This is a lower corner piece for a canopy module built from carbon rods. Datum: the middle of a joining plate's outer face; x along it, y inward, z up.

The plate is 6 mm thick. Screws of 2.2 mm come through it at (x, z) = (±48, 0) and (0, −11.5). Behind it, keep free a port of 28 × 11 centred at z = 6.5, and a contact strip of 26 × 5 centred at z = −4.5.

Three rods meet at each of two nodes, (±56, 11, 5):

- a 4 mm strut towards (±141, 11, 190)
- a 3.5 mm spoke towards (107, 196, 108)
- a 3.5 mm foot rod along (0.87, 0.5, 0) at +56 and (−0.5, 0.87, 0) at −56

The rods are bonded, and can't be bent into place between fixed ends. The ground pushes up with 35 N. Four a year.

Two nodes with three skew rods each, tied to a flat plate, make a shape for printing; PA12 takes the screws and the epoxy.

At each node a block carries three round sockets that reach 15 mm out, with 1.75 mm of nylon round each hole. The holes run right through, 0.3 mm over the rod, so a rod can be slid in from outside and on to its far end. The plate covers three of the six holes, so it goes on after the rods. The three axes cross, so the rods have to stop about 6 mm short of the node. That leaves 8 to 9 mm bonded: over 100 mm² on a strut, or about 0.3 MPa at 35 N.

A 3 mm web lies against the plate and joins the nodes. It dips in a V under the port and is cut back behind the contact strip, where at least 5 mm of its height remains. Three 6 mm bosses, 7.5 mm long, take the plate's screws.

CAD program (CadQuery, mm):

```python
"""Right foot hook."""

import math

import cadquery as cq

PILOT = 1.7
BOND = 0.3
PLATE_T = 6
FACE_D, FACE_SHIFT, FACE_ANGLE, NODE_Y = 196, 107, 60, 11
POST_U = 141
KNEE_Z = 208
FOOT_U = 56
FOOT_Z = 23
STAR_Z = 126
STRUT_D, ROD_D, SOCKET_WALL = 4, 3.5, 1.9
NODE_REACH = 15
LOWER_Z = 18
WEB_T = 3
LOWER_SCREWS = [(48, 0), (-48, 0), (0, -11.5)]
STRIP = (26, 5)
STRIP_Z = -4.5


def polar(r, angle):
    return r * math.cos(math.radians(angle)), r * math.sin(math.radians(angle))


BAR_WAYS = {1: cq.Vector(*polar(1, 90 - FACE_ANGLE)), -1: cq.Vector(*polar(1, 180 - FACE_ANGLE))}  # directions of the foot rods at x = +56 and -56


def outline(points, radius):
    """A polygon with rounded corners."""
    return cq.Sketch().polygon(points + points[:1]).vertices().fillet(radius)


def peg(start, way, d, length):
    return cq.Workplane(cq.Plane(origin=start, normal=way)).circle(d / 2).extrude(length)


def socket_boss(start, way, d, length=NODE_REACH):
    return peg(start, way, d + 2 * SOCKET_WALL, length)


def rod_way(start, way, d):
    """A hole right through, so that the rod can slide in from outside."""
    return peg(start - way.normalized() * 30, way, d + BOND, 60)


def at(u, z, y=NODE_Y):
    return cq.Vector(u, y, z - LOWER_Z)


rods = []
for s in (-1, 1):
    foot = at(s * FOOT_U, FOOT_Z)
    rods += [
        (foot, at(s * POST_U, KNEE_Z) - foot, STRUT_D),
        (foot, at(FACE_SHIFT, STAR_Z, FACE_D) - foot, ROD_D),
        (foot, BAR_WAYS[s], ROD_D),
    ]

web = outline([(-44, 4), (-FOOT_U - 2, 9), (-FOOT_U - 2, -2), (0, -16), (FOOT_U + 2, -2), (FOOT_U + 2, 9), (44, 4), (0, -8)], 2)
hook = cq.Workplane("XZ", origin=(0, PLATE_T, 0)).placeSketch(web).extrude(-WEB_T)

# behind the contact strip
strip = (
    cq.Workplane("XY")
    .box(STRIP[0] + 1, 4 * WEB_T, STRIP[1] + 1)
    .edges("|Y")
    .fillet(1)
    .translate((0, PLATE_T, STRIP_Z))
)
hook = hook.cut(strip)

for s in (-1, 1):
    node = cq.Workplane("XY").box(11, 2 * (NODE_Y - PLATE_T), 11)
    hook = hook.union(node.translate(at(s * FOOT_U, FOOT_Z)))
for start, way, d in rods:
    hook = hook.union(socket_boss(start, way, d))
for x, z in LOWER_SCREWS:
    hook = hook.union(peg((x, PLATE_T, z), (0, 1, 0), 6, 7.5))
for start, way, d in rods:
    hook = hook.cut(rod_way(start, way, d))
for x, z in LOWER_SCREWS:
    hook = hook.cut(peg((x, PLATE_T, z), (0, 1, 0), PILOT, 7.5))

result = hook
```
